A servo's pushrod moves each of four hinged control surfaces through a lever on the surface. Design one lever that suits all four.

Take the hinge axis as datum. The surface begins 1 mm behind it, is about 10 mm thick at 4 mm behind it, and tapers to the rear. You may cut into it from below, up to 1.5 mm above the hinge's level, between 4 and 24 mm behind the axis. The pushrod ends in a ball link held by an M2 x 8 screw, whose ball is 5 mm wide. The ball must sit 22 mm straight below the hinge with the surface at neutral. The surface swings up to 25° either way.

Peak torque at the hinge is 1.7 N m, so the rod pulls or pushes with up to 77 N. We need 240 a year.

The lever works in one plane, so a flat plate will do. I cut it by laser from 3.04 mm aluminium 6061-T6. That thickness takes the 3 mm of screw left beyond the ball, in an M2 thread tapped in the plate itself, with no nut to lose.

The thread lies 22 mm below the hinge and exactly under it, in a round end of 4 mm radius. From there the plate leans back and widens to a tab 16 mm long, as the surface only starts behind the hinge.

The tab is bonded in a slot in the surface, about 5.5 mm deep on average. The 77 N acts some 20 mm from the middle of the bond, and over both faces the glue sees about 3 MPa. Just below the surface the plate is about 14 mm wide, and bending there is only about 12 MPa.

The part in CadQuery (millimetres):

```python
"""Horn. The hinge axis is the z axis; x runs to the rear and y up."""

import cadquery as cq

HORN_R = 22
HORN_T = 3.04
HORN_TAB = (6, 22)
HORN_DEEP = 1.4

front, rear = HORN_TAB
result = (
    cq.Workplane("XY")
    .polyline([(front, HORN_DEEP), (front, -6), (-3.3, 2.2 - HORN_R), (3.2, -2.4 - HORN_R), (rear, -4), (rear, HORN_DEEP)])
    .close()
    .extrude(HORN_T)
    .moveTo(0, -HORN_R)
    .circle(4)
    .extrude(HORN_T)
    .faces(">Z")
    .workplane(origin=(0, -HORN_R, HORN_T))
    .hole(2)  # M2
)
```
